Where the wing of a drone crosses its fuselage, the fuselage's back is cut away, and a light cover must carry its shape over the wing. Heights count from the belly datum. The gap starts at y = -115; from y = 260 a separate tail piece, with a spigot 10 long, takes over. The back is 248 high at y = -80 and 253 at y = 150, about 100 to each side of the centre at the wing's underside. The wing has a chord of 310, its nose at y = -70, a flat underside at z = 205 and its highest point at z = 245; it is already skinned, and the cover can only come on from a wing end. Four wing bolts at x = ±60, y = -25 and 120 must stay reachable, and their 12 mm wells take rain plugs. Cruise is at 30 m/s; 40 a year.

The back runs only a few millimetres above the wing, so this is a thin double-curved shell with no room for ribs. Sintered nylon, 1.2 thick, makes it in one piece, and it is bonded to the wing's skin.

It follows the fuselage's outline from y = -114.5 to 260 and ends at the wing's flat underside. Behind the wing's nose it is open below, so it can be slid along the wing to its place. The nose gets 0.4 of play for that journey.

At each side a collar lies on the wing out to x = ±126. A sharp corner between wing and fuselage would stir up the air, so a hollow fillet swells the collar by up to 14 at the nose and less toward the tail. It fades out between x = 91 and 126, where the edge is 1 thick.

Four holes of 12 over the bolts let a key in and grip the plugs.

The model, in CadQuery:

```python
"""Pod fairing. Carries the hull's back over the wing, with a hollow fillet at each root; it is slid along the wing and bonded."""

import math
import cadquery as cq

BOND = 0.12  # epoxy line between a skin and what it lies on
PLY = 6
LEAN = math.tan(math.radians(3))  # draft at the rim of a shell
POD = ((-922, 0, 110, 110), (-897, 44, 73, 130), (-827, 76, 49, 159), (-700, 102, 29, 192), (-520, 119, 18, 223), (-300, 122, 15, 239),
       (-80, 120, 16, 248), (150, 118, 18, 253), (320, 116, 23, 255), (500, 112, 38, 253))
POD_MID, POD_UPPER, POD_LOWER = 110, 2.8, 2.2
CLARK_Y = {1: ((0, 0), (0.5, 1.25), (1.25, 2.1), (2.5, 3.2), (5, 4.8), (10, 6.8), (20, 8.9), (30, 9.6), (40, 9.6), (50, 9.1), (60, 8), (70, 6.6), (80, 4.7), (90, 2.5), (100, 0)),
           -1: ((0, 0), (0.5, 1), (1.25, 1.5), (2.5, 1.95), (5, 2.4), (10, 2.73), (15, 2.83), (20, 2.74), (25, 2.61), (30, 2.444))}
ROOT_CHORD = 310
INCIDENCE = 2
FLAT = 0.7  # part of the chord over which the underside is flat
EDGE = 1.5  # half thickness of the trailing edge
WING_Y, WING_Z = 240, 205  # trailing edge, flat underside; places in the wing are measured from these
BOLT_YS = (-265, -120)
FAIRING_REACH, ROOT_FILLET, WELL = 126, 14, 12
FAIRING_WALL, FAIRING_EDGE, NOSE_PLAY = 1.2, 1, 0.4
FAIRING_SPLICE = 260  # y: the pod's fairing is longer than the printer's room
WING_FRAME_YS = (-118, 315)
RAIL_X = 60
RISE = math.tan(math.radians(INCIDENCE))
FRAME_FACES = (WING_FRAME_YS[0] - PLY / 2, WING_FRAME_YS[1] + PLY / 2)
TANK_BAY = (FRAME_FACES[0] + PLY, FRAME_FACES[1] - PLY)  # with the wing off, the pod is open from frame to frame


def through(xs, ys, x):
    """The value at x on a smooth curve through the points, which never overshoots them."""
    rates = [(d - c) / (b - a) for a, b, c, d in zip(xs, xs[1:], ys, ys[1:])]
    slopes = [rates[0], *(2 * p * q / (p + q) if p * q > 0 else 0 for p, q in zip(rates, rates[1:])), rates[-1]]
    k = min(max(sum(a <= x for a in xs) - 1, 0), len(rates) - 1)
    h = xs[k + 1] - xs[k]
    t = (x - xs[k]) / h
    return (1 + 2 * t) * (1 - t) ** 2 * ys[k] + t * (1 - t) ** 2 * h * slopes[k] + t * t * (3 - 2 * t) * ys[k + 1] + t * t * (t - 1) * h * slopes[k + 1]


def spline(points):
    return cq.Edge.makeSpline([cq.Vector(p) for p in points], parameters=list(range(len(points))))


def block(xs, ys, zs):
    """A box between two places on each axis."""
    return cq.Workplane(origin=(xs[0], ys[0], zs[0])).box(*(b - a for a, b in (xs, ys, zs)), centered=False)


def pair(x, y):
    return [(x, y), (-x, y)]


def station(y, inset=0.0):
    """Half width, depth and height of the pod's section behind the nose, inset under its skin."""
    nose = POD[0][0]
    roots = [math.sqrt(row[0] - nose) for row in POD]
    outlines = ([row[1] for row in POD], [POD_MID - row[2] for row in POD], [row[3] - POD_MID for row in POD])
    sizes, after = ([through(roots, line, math.sqrt(at - nose)) for line in outlines] for at in (y, y + 0.001))
    return [a - inset * math.hypot(1, (b - a) / 0.001) for a, b in zip(sizes, after)]


def bow(width, rise, power, mid, steps=24):
    """Half a rounded section as (x, z), from +x over the top, or under the bottom if rise is negative."""
    points = []
    for k in range(steps + 1):
        c, s = math.cos(math.pi * k / steps), abs(math.sin(math.pi * k / steps))
        r = (abs(c) ** power + s ** power) ** (-1 / power)
        points.append(((width - LEAN * abs(rise) * r * s) * r * c, mid + rise * r * s))
    return points


def hull_wire(y, inset=0.0):
    """The outline of the pod at y."""
    width, depth, height = station(y, inset)
    halves = (bow(width, height, POD_UPPER, POD_MID), bow(width, -depth, POD_LOWER, POD_MID))
    return cq.Wire.assembleEdges([spline([(x, y, z) for x, z in half]) for half in halves])


def hull_body(start, end, inset=0.0, count=9):
    ys = [start + (end - start) * k / (count - 1) for k in range(count)]
    return cq.Solid.makeLoft([hull_wire(y, inset) for y in ys])


def foil_point(chord, side, root, inset):
    """A point (y, z) of the wing section from the trailing edge and the chord line; root is the square root of its share of the chord."""
    roots, heights = [math.sqrt(p / 100) for p, h in CLARK_Y[side]], [h / 100 for p, h in CLARK_Y[side]]
    a, b = (cq.Vector(chord * (u * u - 1), side * (chord * through(roots, heights, u) + EDGE * min(u / math.sqrt(1 - FLAT), 1))) for u in (root, root + 1e-5))
    way = (b - a).normalized()
    return a + cq.Vector(way.y, -way.x) * (side * inset)


def foil_points(chord, side, inset, tail, steps=20):
    """The upper or lower side of the section, from the nose to tail short of the trailing edge."""
    last = 1 if side > 0 else math.sqrt(1 - FLAT)
    points = [foil_point(chord, side, last * k / steps, inset) for k in range(steps + 1)]
    points[0] = cq.Vector(inset - chord, 0)
    if side > 0:
        return [*points[:-1], cq.Vector(-tail, EDGE - inset + tail / 4)]
    return [*points, cq.Vector(-tail, inset - EDGE - tail * RISE)]


def foil_wire(chord, inset, swell=0.0):
    """The whole section; swell grows it at the nose and toward the tail, for a root fillet."""
    sides = []
    for side in (1, -1):
        points = foil_points(chord, side, inset, inset)
        grown = foil_points(chord, side, inset - swell, inset - swell)
        shares = [max(0, 1 - (p.x + chord) / chord / 0.3) ** 2 + 0.7 * (side > 0) * max(0, (p.x + chord) / chord / 0.6 - 2 / 3) ** 2 for p in points]
        sides.append([p + (q - p) * share for p, q, share in zip(points, grown, shares)])
    upper, lower = sides
    return cq.Wire.assembleEdges([
        spline(upper),
        cq.Edge.makeLine(upper[-1], lower[-1]),
        spline(lower[:-1]),
        cq.Edge.makeLine(lower[-2], lower[-1]),
    ])


def section(x, inset, swell=0.0):
    """The root section of the wing at x, set at its incidence."""
    plane = cq.Plane(origin=(x, WING_Y, WING_Z + EDGE), xDir=(0, 1, -RISE), normal=(1, 0, 0))
    return foil_wire(ROOT_CHORD, inset, swell).moved(cq.Location(plane))


front, back = TANK_BAY[0] + 0.5, min(TANK_BAY[1] - 0.5, FAIRING_SPLICE)
reach, wall = FAIRING_REACH, FAIRING_WALL
steps = [(reach, 0), (0.92 * reach, 0.15), (0.84 * reach, 0.45), (0.72 * reach, 1)]
steps += [(-x, share) for x, share in steps[::-1]]

root = cq.Solid.makeLoft([section(x, -BOND - FAIRING_EDGE - share * (wall - FAIRING_EDGE), NOSE_PLAY + share * ROOT_FILLET) for x, share in steps], True)
hollow = cq.Workplane(obj=cq.Solid.makeLoft([section(x, NOSE_PLAY, NOSE_PLAY + share * ROOT_FILLET) for x, share in steps[1:-1]], True))
hollow = hollow.intersect(block((-200, 200), (front, WING_Y - 2), (WING_Z + wall, 300)))
wing = cq.Solid.makeLoft([section(x, -BOND, NOSE_PLAY) for x in (-200, 200)], True)
wells = (
    cq.Workplane(origin=(0, 0, WING_Z))
    .pushPoints([point for bolt in BOLT_YS for point in pair(RAIL_X, WING_Y + bolt)])
    .circle(WELL / 2)
    .extrude(100)
)

fairing = (
    cq.Workplane(obj=hull_body(front, back))
    .union(cq.Workplane(obj=root))
    .cut(cq.Workplane(obj=hull_body(front - 1, back + 1, wall)))
    .intersect(block((-200, 200), (-200, 300), (WING_Z, 300)))
    .cut(hollow)
    .cut(cq.Workplane(obj=wing))
    .cut(block((-200, 200), (WING_Y - ROOT_CHORD + 25, WING_Y - 200), (0, WING_Z + 4)))
    .cut(wells)
)

result = fairing
```
